- The curved left side of a toy tortoise's head, beside a tilting eye frame.
- Datum: axis of the upper mounting pin. X toward the head's middle, Y backward, Z up.
- Mounting: a flat support at Y 4.1. Two 4.8 mm snap pins point forward from it at X 0, Z 0 and Z −16; their lips catch at Y −3.1.
- Wanted for other builds: a third such hole at Z −32; a 4.9 mm pin hole along X at Y −32, Z −24, centred on X 8; below that, a socket open downward for a 4.75 mm cross axle.
- Keep clear: the eye frame's upright tube, 7.4 mm across, at X 8, Y −24. It leans forward 5 mm at Z 0 and pivots at Z −24. Also a fixed block of the head, from X 4.1 inward at Y −3.9 to 3.9, Z −35.7 to −12.3; and the eye, a 24 mm disc about X 24, Z −16, at Y −30.6 to −31.9.
- A 30 N knock may push the cheek off but not break it.
- Indoor use; 60,000 a year.

The cheek is mostly a visible skin, so I mould it in ABS, 1.4 mm thick, curved to an 80 mm radius about an upright axis. At the back it stands 4 mm outside the pins and it curves inward toward the front, still clearing the leaning tube. The top and front edges are rounded to 0.55 mm for small hands.

At the back, three lugs 7 mm deep take the pins, and each pin's lip catches behind its lug. A flange joins the lugs. Two ribs run from it about 20 mm forward along the skin, where a knock on the front edge bends it most. These ribs are 0.8 mm thick at the root, with root radii of 0.35 mm: at 1.4 mm, as thick as the skin, they would show as sunken lines on its visible face.

The cross hole sits in a 7.4 mm boss, which leaves 0.6 mm to the frame's pivot. Below it the skin wraps round a jaw with a 4.8 mm deep axle socket. The jaw's nose is cored so that it does not sink as it cools.

CAD program (CadQuery, mm):

```python
"""Left cheek. It is drawn as a right cheek, with X away from the head's middle, and mirrored at the end to the brief's datum."""

import math
import cadquery as cq

M = 8  # hole pitch, one module
THICK = 7.8  # a standard pin hole, from mouth to mouth
WIDE = 7.4  # across the boss round such a hole
HOLE = 4.9  # standard pin hole, at its waist
CBORE, CBORE_DEPTH = 6.2, 0.8
LAND = THICK - CBORE_DEPTH  # from a hole's mouth to the edge that a pin's lip catches behind
DRAFT = 0.6
SLOPE = math.tan(math.radians(DRAFT))
WALL = 1.4  # flange
ROOT = 0.7
RIB, RIB_ROOT = 0.8, 0.35  # a rib's thickness and radius at the skin, thin enough not to show as a sunken line outside
AXLE = 4.75
AXLE_RIB = 1.8
AXLE_PLAY, AXLE_GRIP = 0.15, 0.09  # a cross bore clears the axle's flanks, and its crush ribs grip them
CRUSH_R = 0.35
CRUSH_AT = 1.55
CRUSH_BLIND = 2.4
LIP_ROOM, LIP_ROOM_LONG = 5.8, 1.1
CHEEK_R, CHEEK_OUT, CHEEK_WALL, CHEEK_EDGE, CHEEK_FOOT = 80, 4, 1.4, 0.55, -36
CHEEK_AXIS = (CHEEK_OUT - CHEEK_R, 0)  # the skin is curved about this upright
CHEEK_GUSSETS = (-8, -24)
CHEEK_HOLES = (0, -2 * M, -4 * M)
CHEEK_BOSS = (-M, -4 * M, -3 * M)
CHEEK_SIDE = [(THICK / 2, CHEEK_BOSS[2]), (THICK / 2, 14), (1.5, 18), (-1.5, 18), (-18, 4.5), (-33.6, -5.5), (-35.5, CHEEK_BOSS[2])]  # y, z
JAW_R, JAW_NOSE, JAW_HIGH, JAW_SOCKET = 3.6, 5.2, 6, 4.8  # its inner radius, and that with which the skin wraps round it
JAW_CORE = (3.6, 1.8, 4.2)  # wide, high, deep


def pin_hole():
    """The standard counterbored pin hole along Z, drafted both ways from its waist."""
    land = THICK / 2 - CBORE_DEPTH
    half = [(HOLE / 2 + land * SLOPE, land), (CBORE / 2, land), (CBORE / 2 + SLOPE, land + 1), (0, land + 1)]
    profile = [*[(r, -z) for r, z in half[::-1]], (HOLE / 2, 0), *half]
    return cq.Workplane("XZ").polyline(profile).close().revolve(360, (0, 0), (0, 1))


def side_hole():
    """A pin hole that one core forms: its mouth is at z = 0, and it ends where the pin's lip catches."""
    profile = [(0, 0.5), (0, -LAND), (HOLE / 2, -LAND), (HOLE / 2 + (LAND - CBORE_DEPTH) * SLOPE, -CBORE_DEPTH),
               (CBORE / 2, -CBORE_DEPTH), (CBORE / 2 + SLOPE, 0.5)]
    return cq.Workplane("XZ").polyline(profile).close().revolve(360, (0, 0), (0, 1))


def cross(play=0):
    """The section of the standard cross axle, or of a bore that takes it."""
    return (
        cq.Sketch()
        .rect(M, AXLE_RIB + play)
        .rect(AXLE_RIB + play, M)
        .circle(AXLE / 2 + play / 6, mode="i")
        .clean()
    )


def cross_socket(deep, ribs=CRUSH_BLIND):
    """A drafted cross bore along +Z from its floor, where eight short crush ribs grip the axle."""
    beside = AXLE_RIB - AXLE_GRIP + 2 * CRUSH_R
    socket = cq.Workplane("XY").placeSketch(cross(AXLE_PLAY)).extrude(deep, taper=-DRAFT)
    for across, along in ((2 * CRUSH_AT, beside), (beside, 2 * CRUSH_AT)):
        socket = socket.cut(cq.Workplane("XY").rarray(across, along, 2, 2).circle(CRUSH_R).extrude(ribs))
    return socket


def lip_relief():
    """A round-ended slot, open toward -Z, for the lip of a pin that lies along X."""
    return (
        cq.Workplane("XY", origin=(0, 0, -M / 2))
        .rect(LIP_ROOM_LONG + 0.15, LIP_ROOM + 0.1)
        .extrude((M + LIP_ROOM) / 2, taper=DRAFT)
        .edges("|X and >Z")
        .fillet(LIP_ROOM / 2 - 0.1)
    )


def cheek_inside(depth):
    """All that lies deeper than depth behind the right cheek's outer face."""
    plane = cq.Plane(origin=(*CHEEK_AXIS, -10 * M), xDir=(-1, 0, 0), normal=(0, 0, 1))
    return cq.Workplane(plane).circle(CHEEK_R - depth).extrude(20 * M)


def cheek_mouths():
    """The mouths of the right cheek's pin holes, at its back."""
    return [cq.Plane(origin=(0, THICK / 2, z), xDir=(1, 0, 0), normal=(0, 1, 0)) for z in CHEEK_HOLES]


def jaw_socket():
    """The blind socket for a standard cross axle under the right cheek's jaw."""
    return (
        cross_socket(JAW_SOCKET)
        .rotate((0, 0, 0), (1, 0, 0), 180)
        .translate((*CHEEK_BOSS[:2], CHEEK_FOOT + JAW_SOCKET))
    )


def cheek_skin():
    """The curved skin above the boss, with its top and front edge rounded."""
    return (
        cq.Workplane("YZ", origin=(-2 * M, 0, 0))
        .polyline(CHEEK_SIDE)
        .close()
        .extrude(4 * M)
        .edges("|X")
        .edges(cq.selectors.BoxSelector((-M, -34, -10), (M, 2, 20)))
        .fillet(2)
        .cut(cheek_inside(CHEEK_WALL))
        .intersect(cheek_inside(0))
        .edges("not |X")
        .filter(lambda edge: edge.Center().y < THICK / 2 - 0.1 and edge.Center().z > CHEEK_BOSS[2] + 0.1)
        .fillet(CHEEK_EDGE)
    )


def cheek_jaw():
    """The skin below the boss. It wraps round the jaw, its lower edge is rounded, and a notch parts the jaw's inner half from the boss."""
    x, y, z = CHEEK_BOSS
    inner, front = x - THICK / 2, y - JAW_R
    foot = cq.Workplane("XY", origin=(0, 0, CHEEK_FOOT))
    block = (
        foot.polyline([(inner, front), (M, front), (M, y + JAW_R + (M - inner) * 2 * SLOPE), (inner, y + JAW_R)])
        .close()
        .extrude(z - CHEEK_FOOT)
    )
    jaw = (
        cq.Workplane("XY", origin=(0, 0, CHEEK_FOOT))
        .polyline([(inner, front), (M, front), (M, THICK / 2), (inner, THICK / 2)])
        .close()
        .extrude(z - CHEEK_FOOT)
        .cut(cheek_inside(CHEEK_WALL))
        .union(block)
        .intersect(cheek_inside(0))
    )
    jaw = jaw.edges("|Z and <Y").edges(">X").fillet(JAW_NOSE)
    jaw = (
        jaw.edges("|Z")
        .edges(cq.selectors.BoxSelector((inner + 1, y + 2, CHEEK_FOOT), (M, 0, z)))
        .fillet(CHEEK_WALL)
    )
    jaw = jaw.edges("|Z and <X").fillet(JAW_R)
    jaw = jaw.edges("<Z").edges("not >Y").fillet(CHEEK_EDGE)
    notch = (
        cq.Workplane("ZY", origin=(x - 1, y, CHEEK_FOOT + JAW_HIGH + M / 2))
        .rect(M, 2 * M)
        .extrude(M, taper=-DRAFT)
    )
    core = (  # the nose is cored from the notch
        cq.Workplane("YZ", origin=(x - 1, y + 0.6, CHEEK_FOOT + JAW_HIGH + 0.2 + JAW_CORE[1] / 2))
        .slot2D(*JAW_CORE[:2])
        .extrude(JAW_CORE[2], taper=2 * DRAFT)
    )
    return jaw.cut(notch).cut(core).cut(jaw_socket())


def cheek_gusset():
    """A rib with rounded roots that follows the inside of the skin."""
    root = CHEEK_R - CHEEK_WALL + 0.03
    half = [(root - M, RIB / 2 - M * SLOPE), (root, RIB / 2), (root, 1.5 * RIB), (root + CHEEK_WALL / 3, 1.5 * RIB)]
    profile = [*[(r, -z) for r, z in half], *half[::-1]]
    section = (
        cq.Sketch()
        .polygon([*profile, profile[0]])
        .vertices(cq.selectors.BoxSelector((root - 0.1, -RIB, -1), (root + 0.1, RIB, 1)))
        .fillet(RIB_ROOT)
        .reset()
    )
    room = (
        cq.Workplane("XY")
        .box(M, 3 * M, M, centered=(False, False, True))
        .translate((0, THICK / 2 - WALL / 2 - 3 * M, 0))
    )
    return (
        cq.Workplane("XZ", origin=(CHEEK_AXIS[0], 0, 0))
        .placeSketch(section)
        .revolve(360, (0, 0), (0, 1))
        .intersect(room)
    )


def cheek_back():
    """Three lugs for pin holes along Y, and the flange between them."""
    lugs = (
        cq.Workplane("ZY", origin=(CHEEK_OUT, (THICK - LAND) / 2, 0))
        .pushPoints([(high, 0) for high in CHEEK_HOLES])
        .rect(WIDE + 0.1, LAND)
        .extrude(CHEEK_OUT + WIDE / 2, taper=DRAFT)
        .edges("|Y and <X")
        .fillet(WIDE / 2 - 0.25)
    )
    thick, thin = [
        cq.Workplane("XY")
        .box(M, wall, -CHEEK_HOLES[-1], centered=False)
        .translate((-0.5, THICK / 2 - 0.05 - wall, CHEEK_HOLES[-1]))
        for wall in (2 * WALL, WALL)
    ]
    flange = (
        thick.cut(cheek_inside(CHEEK_WALL - 0.05))
        .union(thin)
        .edges("|Z")
        .edges(cq.selectors.NearestToPointSelector((CHEEK_OUT - CHEEK_WALL, THICK / 2 - WALL, CHEEK_HOLES[-1] / 2)))
        .fillet(ROOT)
    )
    return lugs.union(flange).intersect(cheek_inside(CHEEK_WALL / 2))


def make_right_cheek():
    x, y, z = CHEEK_BOSS
    part = cheek_skin().union(cheek_jaw()).union(cheek_back())
    for high in CHEEK_GUSSETS:
        part = part.union(cheek_gusset().translate((0, 0, high)))
    boss = (  # the boss beside the eye
        cq.Workplane("YZ", origin=(x - THICK / 2, y, z))
        .circle(WIDE / 2)
        .extrude(2 * M, taper=-DRAFT)
        .intersect(cheek_inside(-0.1))
    )
    part = part.union(boss)
    part = part.cut(pin_hole().rotate((0, 0, 0), (0, 1, 0), 90).translate(CHEEK_BOSS))
    part = part.cut(
        cq.Workplane("YZ", origin=(x + THICK / 2 - CBORE_DEPTH, y, z))
        .circle(CBORE / 2 + 0.03)
        .extrude(M / 2, taper=-DRAFT)
    )
    lip = cq.Plane(origin=(0, 0, -LAND - LIP_ROOM_LONG / 2), xDir=(0, 0, 1), normal=(1, 0, 0))
    for mouth in cheek_mouths():
        part = part.cut(side_hole().val().moved(mouth.location))
        part = part.cut(lip_relief().val().moved(mouth.location * lip.location))
    return part


result = make_right_cheek().mirror("YZ")
```
